Plywood panels in an extending table need their 850 mm long end edges covered, six to a table, so 3,000 strips a year. The plywood itself is 826 mm wide and 18 mm thick. A groove 6 mm wide and 6.5 mm deep runs round its edges at mid-thickness. Similar strips cover the adjoining sides and meet this one at the corners, with 12 mm added all round.

Some of these edges work hard. As a leaf is drawn out, its inner edge slides along felt under the loose top and lifts it, with about 93 N on the edge. Others are the table's outer ends, where people lean their forearms and bump the corners.

An edge that rubs felt under 93 N must be smooth and hard, and bare plywood is neither. The strip is solid ash with its outer edges rounded to 2 mm, so it slides along the felt and is kind to forearms. The outer corners get the same radius.

Both ends are mitred at 45°, so no end grain shows where two strips meet. Before its corners are rounded, the strip measures 850 mm along its outer face and 826 mm at the glue face, 12 mm in. The tongue, 5.8 mm thick and 6 mm long, is mitred on the same line and follows the panel's groove round the corner. It sets the strip's height, with 0.1 mm for glue above and below.

The section is moulded in long lengths and mitred on the saw. After gluing, the strip is cut flush and lacquered with the panel.

CAD program (FreeCAD, mm):

```python
"""End lipping."""

import FreeCAD as App
import Part
from FreeCAD import Vector

WIDTH = 850
PANEL_T = 18
LIP_R = 2
LIP_W = 12
LIP_GROOVE_W, LIP_TONGUE_L, GLUE_GAP = 6, 6, 0.1  # a tongue sets each lipping's height on its panel
LIP_TONGUE_T = LIP_GROOVE_W - 2 * GLUE_GAP
length = WIDTH
depth = LIP_W + LIP_TONGUE_L

tongue = Part.makeBox(
    length,
    2 * LIP_TONGUE_L,
    LIP_TONGUE_T,
    Vector(-length / 2, LIP_W - LIP_TONGUE_L, (PANEL_T - LIP_TONGUE_T) / 2),
)

# 45 degree mitres at both ends
outline = Part.makePolygon([
    Vector(-length / 2, 0, 0),
    Vector(length / 2, 0, 0),
    Vector(length / 2 - depth, depth, 0),
    Vector(-length / 2 + depth, depth, 0),
    Vector(-length / 2, 0, 0),
])
mitred = Part.Face(outline).extrude(Vector(0, 0, PANEL_T))

lipping = Part.makeBox(length, LIP_W, PANEL_T, Vector(-length / 2, 0, 0))
rounded = [e for e in lipping.Edges if e.CenterOfMass.y < LIP_W - 0.001]
lipping = lipping.makeFillet(LIP_R, rounded)

result = lipping.fuse(tongue).removeSplitter().common(mitred).removeSplitter()
Part.show(result)
```
